At the rear of a mower's deck, a steel sill bar takes the blow when the machine backs into a stone, and four of these, 2,000 a year, tie it up to the deck. Measured forward from the rear face of the deck's 3 mm rear lip and down from the deck's underside, the sill's top lies 72 mm down with its rear edge 15 mm forward, a curved stone guard stands 32 mm forward at the inner two, the lip ends 25 mm down with a slot 4.2 mm wide and 17 mm high in its lower edge (at the outer two it lies at the lip's end and is open to the side), and an 8 mm rod with hanging chains crosses at 11 mm forward and 14 mm down. One stay may have to take the full 1,250 N, level, at the sill.

The blow runs fore and aft, so the stay is a flat plate standing in that direction. It is laser-cut from 4 mm S235 and welded at top and foot.

Its front edge is straight; at the inner two places it touches the guard and backs it. The rear edge slopes from the sill out to the lip, and a tab there fills the lip's slot. The tab places the stay for welding and ties it to the lip as well. At the outer two, where the slot is open to the side, the stay's outer face is set flush with the lip's end before welding. The upper rear corner is cut off by 4 mm to clear the inside of the lip's bend.

The top seam is the weakest place: 1,250 N × 74.5 mm on a 25 mm wide foot of 427 mm³ gives 218 MPa, under the 235 yield even without help from the tab. An 8.4 mm hole carries the chain rod.

CAD program (build123d, mm):

```python
"""Sill stay."""

from functools import cache
from math import radians, sin, sqrt, tan
from build123d import *

SIDES = (1, -1)  # left, right
TAB_PLAY = 0.2
CUT_W, CUT_HEIGHT = 550, 133
DECK_T = 3
DECK_TOP = 203
DECK_W = 568
DECK_SKIRT = CUT_HEIGHT - 10
DECK_REAR = 345
DECK_UNDER = DECK_TOP - DECK_T
REAR_LIP = 28
BAFFLE_R = CUT_W / 2 + 12
SILL_T = 5
SILL_REAR = 330
SILL_TOP = DECK_SKIRT + SILL_T
CORNER_W = 24
REAR_HALF, STAY_T, COMB_H = DECK_W / 2 - DECK_T - CORNER_W, 4, 17
STAY_XS = [s * x for s in SIDES for x in (75, REAR_HALF - STAY_T / 2)]
ROD_D = 8
CHAIN_Y = 334
CHAIN_Z = 186
ENGINE_Y = 32


def rounded(*corners):
    """A polygon; a third number rounds that corner."""
    points, arcs = [Vector(*c[:2]) for c in corners], []
    for k, (corner, p) in enumerate(zip(corners, points)):
        a, b = (points[k - 1] - p).normalized(), (points[(k + 1) % len(points)] - p).normalized()
        r, half = corner[2] if len(corner) > 2 else 0, radians(a.get_angle(b)) / 2
        arcs.append((p + a * (r / tan(half)), p + (a + b).normalized() * (r / sin(half) - r), p + b * (r / tan(half))) if r else (p,))
    edges = []
    for arc, after in zip(arcs, arcs[1:] + arcs[:1]):
        edges += [Edge.make_three_point_arc(*arc)] if len(arc) > 1 else []
        edges += [Edge.make_line(arc[-1], after[0])] if (arc[-1] - after[0]).length > 1e-6 else []
    face = Face(Wire(edges))
    return face if face.normal_at().Z > 0 else -face


@cache
def make_sill_stay():
    """It stands between the sill and the deck's top, is tabbed into the rear lip, and carries the chain rod. The inner two back the stone guard, here called the baffle. y runs to the rear and z up: the lip's rear face is at y = 345, the deck's underside at z = 200."""
    front = ENGINE_Y + sqrt((BAFFLE_R + DECK_T) ** 2 - (STAY_XS[0] - STAY_T / 2) ** 2)
    lip, foot, tab = DECK_REAR - DECK_T, DECK_TOP - REAR_LIP, DECK_TOP - REAR_LIP + COMB_H - TAB_PLAY
    with BuildPart() as stay:
        with BuildSketch(Plane.YZ):
            add(rounded((front, SILL_TOP), (SILL_REAR, SILL_TOP), (DECK_REAR, foot), (DECK_REAR, tab), (lip, tab), (lip, DECK_UNDER - 4), (lip - 4, DECK_UNDER), (front, DECK_UNDER)))
            with Locations((CHAIN_Y, CHAIN_Z)):
                Circle(ROD_D / 2 + 0.2, mode=Mode.SUBTRACT)
        extrude(amount=STAY_T / 2, both=True)
    return stay.part


result = make_sill_stay()
```
